Please design the side rail for a folding ladder's end sections; 120,000 a year. Measure from its top.

- Hinge: a steel shank, 57.6 x 21.6 mm outside, enters the top end by 59 mm. 6.4 mm blind rivets hold it in the middle of each narrow side, at 13 and 38 mm.
- Rungs: 30 mm square, 4 mm corners, expanded in place through the wide sides at 75, 355, 635 and 915 mm.
- Base bar: 25 x 64 mm with 4 mm corners, on edge, crossing the wide sides. Its centre is at 1,078 mm, its lower edge flush with the rail's end. M6 screws enter at 1,078 mm from both narrow sides, into a 57.8 mm spacer.

The next section folds flat against one narrow side, in a plane 6.5 mm outside the shank. Bending the deep way: 260 N m in use, about 740 once in test. Outdoors.

A long, hollow, constant section with cross holes is an extrusion, sawn to 1,110 mm and pierced. Outside it is 64 x 25 mm, which leaves 3.3 mm to the folding plane.

The walls are 1.5 mm, but 1.2 mm behind the panel, 44 mm wide and 0.3 mm deep, that is sunk into each wide side. The rivets need more to bear in, so each narrow face has a rib inside, 12 mm wide, that brings it to 3 mm. The ribs stand 58 mm apart and the bore is 22 mm wide, so the shank slides in with 0.4 mm of play in all.

The weakest section is at the rivet holes, with 3,460 mm³ left: 740 N m / 3,460 = 214 MPa. That calls for 6061-T6, with a proof stress of 240 MPa; 6063-T6 would yield.

The rung holes are 30.4 mm square, which the expanded rung fills. At the foot, a fork 25.4 mm wide and 64 mm deep takes the base bar; 6.6 mm holes in the narrow faces take the screws.

The part in FreeCAD (millimetres):

```python
"""Lower stile."""

import FreeCAD as App
import Part
from FreeCAD import Vector

PITCH, RUNGS = 280, 4
STILE_D, STILE_T, STILE_R = 64, 25, 3
STILE_WALL, FLANGE_WALL, FLANGE_RIB_W = 1.5, 3, 12
PANEL_W, PANEL_DEPTH = 44, 0.3
STILE_START = 65  # from the pivot
LOWER_L = 1110
RUNG_AT = [PITCH / 2 + i * PITCH - STILE_START for i in range(RUNGS)]
RIVET_AT = (13, 38)
RIVET_HOLE = 6.6
SCREW_HOLE = 6.6
RUNG, RUNG_R, RUNG_PLAY = 30, 4, 0.2  # the play is taken up when the rung is expanded
BEAM_H = 64
BEAM_T = 25
BEAM_R = 4
BEAM_AT = LOWER_L - BEAM_H / 2
FORK_PLAY = 0.2

X, Y, Z = Vector(1, 0, 0), Vector(0, 1, 0), Vector(0, 0, 1)


def rounded_bar(length, width, height, corner, axis, radius):
    """Box with its four edges along the axis rounded."""
    box = Part.makeBox(length, width, height, corner)
    edges = [e for e in box.Edges
             if abs(e.tangentAt(e.FirstParameter).dot(axis)) > 0.99]
    return box.makeFillet(radius, edges)


def profile_bar(points, length):
    """Bar along X from (y, z) points."""
    outline = [Vector(0, y, z) for y, z in points]
    return Part.Face(Part.makePolygon(outline + outline[:1])).extrude(X * length)


def cross_hole(x, diameter):
    """Cylinder along Y through both flanges."""
    return Part.makeCylinder(diameter / 2, 2 * STILE_D, Vector(x, -STILE_D, 0), Y)


def stile(length, rivets):
    body = rounded_bar(length, STILE_D, STILE_T,
                       Vector(0, -STILE_D / 2, -STILE_T / 2), X, STILE_R)

    panel = profile_bar([
        (-PANEL_W / 2, STILE_T / 2 - PANEL_DEPTH),
        (PANEL_W / 2, STILE_T / 2 - PANEL_DEPTH),
        (PANEL_W / 2 + 2 * PANEL_DEPTH, STILE_T / 2),
        (-PANEL_W / 2 - 2 * PANEL_DEPTH, STILE_T / 2),
    ], length)

    rib_h = FLANGE_WALL - STILE_WALL
    rib = profile_bar([
        (STILE_D / 2 - STILE_WALL, -FLANGE_RIB_W / 2),
        (STILE_D / 2 - STILE_WALL, FLANGE_RIB_W / 2),
        (STILE_D / 2 - FLANGE_WALL, FLANGE_RIB_W / 2 - rib_h),
        (STILE_D / 2 - FLANGE_WALL, -FLANGE_RIB_W / 2 + rib_h),
    ], length)
    bore = rounded_bar(length, STILE_D - 2 * STILE_WALL, STILE_T - 2 * STILE_WALL,
                       Vector(0, STILE_WALL - STILE_D / 2, STILE_WALL - STILE_T / 2),
                       X, STILE_R - STILE_WALL)
    bore = bore.cut(rib).cut(rib.mirror(Vector(0, 0, 0), Y))

    opening = RUNG + 2 * RUNG_PLAY
    rungs = [
        rounded_bar(opening, opening, 2 * STILE_T,
                    Vector(x - opening / 2, -opening / 2, -STILE_T),
                    Z, RUNG_R + RUNG_PLAY)
        for x in RUNG_AT
    ]
    rivet_holes = [cross_hole(x, RIVET_HOLE) for x in rivets]

    shape = body.cut(panel).cut(panel.mirror(Vector(0, 0, 0), Z)).cut(bore)
    for tool in rungs + rivet_holes:
        shape = shape.cut(tool)
    return shape


# fork for the stabiliser
fork_w = BEAM_T + 2 * FORK_PLAY
fork = rounded_bar(2 * BEAM_H, fork_w, 2 * STILE_T,
                   Vector(LOWER_L - BEAM_H, -fork_w / 2, -STILE_T),
                   Z, BEAM_R + FORK_PLAY)
screw_hole = cross_hole(BEAM_AT, SCREW_HOLE)

result = stile(LOWER_L, RIVET_AT).cut(fork).cut(screw_hole)
Part.show(result)
```
